A drone's liquid tank stands on four of these, above two cross bars.
- Tank: HDPE, 3 mm wall, flat underside, 46 mm above the bars. The wall must not be pierced.
- On that underside each foot's centre lies 30 mm from the edge of a sump and 28 mm from where the tank's side begins to curve up.
- Bars: 20 mm wide. An M6 screw comes up through the bar on the foot's centre and reaches 10.5 mm into it. The tank is taken off for service.
- Load: a quarter of 330 N standing, more in a hard landing, and side loads from sloshing.
- Detergent and crop chemicals run down it.

800 a year.

A foot that may not pierce the tank has to be welded on, so it is HDPE too. Spin welding is quick and tight, and asks for a round part: I turn it from rod.

The stem is 28 mm, wider than the bar it stands on. At the top it flares over 14 mm of height into a pad 52 mm across and 4 mm thick. That is nearly all the flat floor there is, with 2 mm left toward the curve. The wide pad spreads load and sloshing over 2,100 mm² of a wall only 3 mm thick, and the flare keeps the pad's rim from bending.

HDPE holds a thread poorly when a screw is undone often. So the bottom has an 8 mm hole, 14 mm deep, for a metal M6 insert. The usual one, melted in, asks for that width; a 7 mm hole would be 1 mm too narrow, and the insert wouldn't enter it. 10 mm of stem is left round the hole.

The part in CadQuery (millimetres):

```python
"""Tank foot. Spin-welded under the tank."""

import cadquery as cq

RAIL_D = 22
RAIL_Z = 156
CROSSBAR = 20
CROSSBAR_Z = RAIL_Z + RAIL_D / 2
BELLY_Z = CROSSBAR_Z + CROSSBAR
TANK_Z = 233
FOOT_D = 28
FOOT_PAD_D = 52
FOOT_PAD_T = 4
FOOT_FLARE = 14
FOOT_HOLE = (8, 14)  # for a melted-in M6 insert


def turned(*points):
    """A solid of revolution about z from the corners (diameter, z) of its section."""
    return (
        cq.Workplane("XZ")
        .polyline([(d / 2, z) for d, z in points])
        .close()
        .revolve(360, (0, 0, 0), (0, 1, 0))
    )


def foot_section():
    top = TANK_Z - BELLY_Z
    return [(FOOT_D, 0), (FOOT_D, top - FOOT_PAD_T - FOOT_FLARE), (FOOT_PAD_D, top - FOOT_PAD_T), (FOOT_PAD_D, top)]


foot = (
    turned((0, 0), *foot_section(), (0, TANK_Z - BELLY_Z))
    .faces("<Z")
    .workplane(origin=(0, 0, 0))
    .hole(FOOT_HOLE[0], FOOT_HOLE[1])
)

result = foot
```
